Arc gas leaves a 1600 A circuit breaker upward, through a filter over each pole. We need the lid that holds the filter: 30,000 a year.

Sizes run forward from the chamber's rear floor and up from the arc plates' top edges. The filter's layers are 50.6 mm wide, lie from 28.1 to 56.1 mm forward and are 6.52 mm thick together. Their underside has a passage 2.3 mm high, open to the rear; gas that rises from 8 mm forward must reach it too.

The lid stands on two upright walls, 54 mm apart over their outer faces. The roof, 10 mm up, has two windows of 21 × 25 mm, from 29.6 to 54.6 mm forward, with a 4 mm bar between them. There is no roof over the first 22 mm, only side ledges 16 mm long and 51.6 mm apart.

The chamber measures 55.4 × 58.1 mm. Gas reaches 5 bar; the filter's slots pass 470 mm².

Pressed glass polyester (BMC) suits a lid that insulates, meets hot gas and has pockets at several depths. All of them open downward, so the mould parts at the rim.

The layers lie in a pocket of 51.0 × 28.4 mm, 6.72 mm deep, with 0.2 mm of play in height and, as its walls lean in by 0.5°, from 0.2 mm all round at the rim to 0.14 mm at the top layer. Behind it a hollow 2.3 mm deep collects the rear plates' gas and leads it forward into the layers' passage.

Two windows repeat those of the roof. Together they open about 1,030 mm², over twice the filter's slots, so they don't throttle it. The 4 mm bar between them backs the layers, and the roof's bar backs it in turn.

Where only the ledges hold it, the lid is 7.1 mm thick. At 5 bar a strip 1 mm wide sees 0.5 × 51.6² / 8 = 166 N·mm, or 166 / (7.1² / 6) = 20 MPa.

The height of 9.4 mm leaves 0.6 mm under the roof for the scatter of the stacked parts.

The part in FreeCAD (millimetres):

```python
"""Filter frame. Lid of the chute. The gas gathers under it, rises through three layers, and leaves by two windows; the bar between them backs the layers, and the roof's bar backs it.
The origin is in the middle of the layers, 42.1 mm forward of the chamber's rear floor and level with the arc plates' top edges; +y points to the rear and +z up."""

import math

import FreeCAD as App
import Part
from FreeCAD import Vector


def about(middle, width):
    return middle - width / 2, middle + width / 2


def sided(side, span):
    return side * span[0], side * span[1]


SIDES = (-1, 1)
THIN = 1.9
DRAFT = 0.5
GAP = 0.2  # play between mouldings
BLANK_R = 1.5
HEIGHT = 264
CASE_WALL = 4
POCKET_H = 26
POCKET_R = 2
ROOF_Z = (HEIGHT - POCKET_H - CASE_WALL, HEIGHT - POCKET_H)  # of a chamber, at its front, where the draft leaves it lowest
VENT_X, VENT_Y, VENT_R = (2, 23), (-65.5, -90.5), 3  # outlet of the cooled arc gas: a window on each side of a bar
CHUTE_Y = (-36.2, -93.5)
CHUTE_Z = (180, 224)
ARC_PLATES = 10
ARC_PITCH = 4.4
ARC_FIRST_Y = -44
HORN_Y = ARC_FIRST_Y - ARC_PLATES * ARC_PITCH
FILTER_Z, FILTER_W, FILTER_WALL = (CHUTE_Z[1], ROOF_Z[0] - 0.6), 54.6, 2  # ledge, cheek, lid and roof together scatter by 0.35
FILTER_ROWS = 6
STACK_Y, STACK_SIZE = HORN_Y - THIN / 2 + (FILTER_ROWS - 1) * ARC_PITCH / 2, (50.6, 28)  # the filter's layers end a creepage distance from the arc runner
PLENUM_H, DIFFUSER_T, SCREEN_T, PERFORATED_T = 2.3, 1.7, 1, 1.52
SCREEN_Z = PLENUM_H + DIFFUSER_T
EDGE_BREAK = 0.3


def pane(us, vs, r, z, inset=0):
    """A rectangular wire at height z with corners of radius r, drawn in by inset on each side."""
    (left, right), (low, high) = sorted(us), sorted(vs)
    centres = [(right - r, high - r), (left + r, high - r), (left + r, low + r), (right - r, low + r)]
    arcs = [
        Part.makeCircle(r - inset, Vector(x, y, z), Vector(0, 0, 1), 90 * i, 90 * (i + 1))
        for i, (x, y) in enumerate(centres)
    ]
    edges = []
    for arc, following in zip(arcs, arcs[1:] + arcs[:1]):
        edges += [arc, Part.makeLine(arc.Vertexes[-1].Point, following.Vertexes[0].Point)]
    return Part.Wire(edges)


def upright(us, vs, r, zs, draft=DRAFT):
    """A rounded block that draws from the first z to the second."""
    inset = abs(zs[1] - zs[0]) * math.tan(math.radians(draft))
    return Part.makeLoft([pane(us, vs, r, zs[0]), pane(us, vs, r, zs[1], inset)], True, True)


def centred(size, more=0):
    """The spans of a rectangle about the origin, larger by so much on each side."""
    return [about(0, length + 2 * more) for length in size]


height, stack = FILTER_Z[1] - FILTER_Z[0], SCREEN_Z + SCREEN_T + PERFORATED_T + GAP
(back, front), inner = [y - STACK_Y for y in CHUTE_Y], about(0, STACK_SIZE[0] + 2 * GAP)

frame = upright(about(0, FILTER_W), (front, back), BLANK_R, (0, height))
top_edges = [e for e in frame.Edges if all(abs(v.Z - height) < 1e-4 for v in e.Vertexes)]
frame = frame.makeFillet(EDGE_BREAK, top_edges)
frame = frame.cut(upright(*centred(STACK_SIZE, GAP), POCKET_R, (0, stack)))
frame = frame.cut(upright(inner, (0, back - FILTER_WALL), POCKET_R, (0, PLENUM_H)))
for side in SIDES:
    frame = frame.cut(upright(sided(side, VENT_X), [y - STACK_Y for y in VENT_Y], VENT_R, (height, stack)))

result = frame.removeSplitter()
Part.show(result)
```
